The carrier sits on the end of a crawler's axle tube and holds the steering knuckle on two kingpins. One design must serve both sides. The datum is where the kingpin axis crosses the axle; distances run inboard unless stated.

- Tube end: 11.8 mm across, from 15.5 to 7.5, with a 10 mm bearing flush in its face that must be kept in. The shaft through it is 6 mm.
- The tube has two 2 mm holes at 12.3, front and rear, which fix the carrier's angle. With the kingpin axis taken as upright, they lie 45 degrees below level.
- Kingpins: M3 screws in flanged bushes, 3.6 mm long, which seat 12 mm above and below the axle.
- A 14 mm joint cup swings between the kingpins.
- The knuckle's inner face turns with it, 4 mm outboard. Its arm's face, 2 mm outboard and from 6.5 to 13.5 mm above the axle, must come to rest on the carrier at 45 degrees of lock.
- Loads: 69 N at the wheel, 32 mm outboard; 2.1 N m against the stop.
- 200 a year.

A C-shaped piece with threads in thin ears wants a strong alloy, so I mill it from 7075-T6.

The body is bored 11.83 mm to slide on the tube. A 1 mm lip with an 8.6 mm hole closes the bore, keeps the bearing in and lets the shaft through. Two M3 threads, 45 degrees below level, take dog-point screws whose tips enter the tube's holes. They fix the angle and hold the carrier on.

The ears stand 15 mm apart, which gives the cup 0.5 mm a side. Each is 4.5 mm thick, with a flat outer face for the bush and an M3 thread for the kingpin. The wheel load puts 69 x 32 / 27.6 = 80 N on each pin. The ears' ends have a 3.75 mm radius round the kingpin, so the knuckle's face passes at any lock.

Bevels of 1.67 mm at 45 degrees, front and rear, meet the arm flat at full lock. The piece is symmetrical, so it fits either side.

The part in build123d (millimetres):

```python
"""Hub carrier. Two dog-point screws enter holes in the tube: they set the caster and keep it on. Its flats seat the kingpin bushes, its bevels stop the steering.
The origin is where the kingpin axis crosses the axle; z runs outboard along the axle, y up the kingpin axis. FRONT_END and KINGPIN_X count from the vehicle's middle."""

import math
from build123d import *

LOCK = 45
TUBE_END_D = 11.8
FRONT_END = (57, 65)
LIP_T = 1
LIP_D = 8.6
KINGPIN_X = 72.5
CARRIER_D, CARRIER_W, CARRIER_EAR, CARRIER_EAR_R = 26, 22, (7.5, 12), 3.75
CARRIER_GRUB = 3.2
CARRIER_GRUB_ANGLES = (-135, -45)
ARM_ROOT = 2


def discs(*places):
    """Circles (x, y, diameter) as one sketch."""
    with BuildSketch() as sketch:
        for x, y, d in places:
            with Locations((x, y)):
                Circle(d / 2)
    return sketch.sketch


def panel(xs, ys, corner=0):
    with BuildSketch() as sketch:
        with Locations((sum(xs) / 2, sum(ys) / 2)):
            RectangleRounded(abs(xs[1] - xs[0]), abs(ys[1] - ys[0]), corner) if corner else Rectangle(abs(xs[1] - xs[0]), abs(ys[1] - ys[0]))
    return sketch.sketch


def about(size):
    return -size / 2, size / 2


def half_section(start, outside, inside=(), edge=0.3):
    """A turned piece's half section: steps (diameter, end level) from start on; every edge that faces an end is chamfered."""
    def side(steps, sign):
        levels, sizes, points = [start, *(z for _, z in steps)], [sign * d / 2 for d, _ in steps], []
        for k, r in enumerate(sizes):
            for z, way, others in ((levels[k], 1, sizes[:k][::-1]), (levels[k + 1], -1, sizes[k + 1:])):
                proud = r and all(r > other for other in others)
                c = min(edge, (levels[k + 1] - levels[k]) / 3, (r - others[0]) / 3 if others else edge) if proud else 0
                c = math.floor(c * 20 + 1e-6) / 20
                points += [(abs(r - c), z), (abs(r), z + way * c)][::way] if c else [(abs(r), z)]
        return points
    with BuildSketch(Plane.XZ) as sketch:
        Polygon(*side(inside or [(0, outside[-1][1])], -1)[::-1], *side(outside, 1), align=None)
    return sketch.sketch


def layer(sketch, low, high, mode=Mode.ADD, plane=Plane.XY):
    """Extrudes a sketch between two levels."""
    extrude(plane.offset(low) * sketch, high - low, dir=plane.z_dir, mode=mode)


def holes(places, d, low, high, plane=Plane.XY):
    layer(discs(*[(*place, d) for place in places]), low, high, Mode.SUBTRACT, plane)


def lead_in(place, d, level, way, size=0.3, plane=Plane.XY):
    """A chamfer at the mouth of a bore that opens toward way (+1 or -1)."""
    with Locations(plane.location * Pos(*place, level - way * size / 2)):
        Cone(*(d / 2, d / 2 + size)[::way], size, mode=Mode.SUBTRACT)


UP_Y = Plane.ZX  # sketches in (z, x), levels along y
UP_X = Plane.YZ  # sketches in (y, z), levels along x
ORIGIN = [(0, 0)]
CARRIER = FRONT_END[0] - KINGPIN_X, FRONT_END[1] + LIP_T - KINGPIN_X
STOP_BEVEL = CARRIER_W / 2 + CARRIER[1] - ARM_ROOT / math.sin(math.radians(LOCK))  # the outer knuckle's arm lies on it at full lock

with BuildPart() as carrier:
    revolve(half_section(CARRIER[0], [(CARRIER_D, CARRIER_EAR_R + 1)], [(TUBE_END_D + 0.03, CARRIER[1] - LIP_T), (LIP_D, CARRIER_EAR_R + 1)], edge=0), Axis.Z)
    lead_in((0, 0), TUBE_END_D + 0.03, CARRIER[0], -1)
    with BuildSketch() as fork:
        add(panel(CARRIER, about(CARRIER_W)))
        chamfer(fork.vertices().group_by(Axis.X)[-1], STOP_BEVEL)
        add(panel((CARRIER[1], 0), about(2 * CARRIER_EAR_R)))
        Circle(CARRIER_EAR_R)
    layer(fork.sketch_local, *about(2 * CARRIER_EAR[1]), Mode.INTERSECT, UP_Y)
    layer(panel(about(CARRIER_D), about(2 * CARRIER_EAR[0])), CARRIER[1], CARRIER_EAR_R, Mode.SUBTRACT)
    holes(ORIGIN, 3, *about(CARRIER_D), UP_Y)
    for angle in CARRIER_GRUB_ANGLES:
        holes([(0, CARRIER[0] + CARRIER_GRUB)], 3, 0, CARRIER_D, UP_X.rotated((0, 0, angle)))

result = carrier.part
```
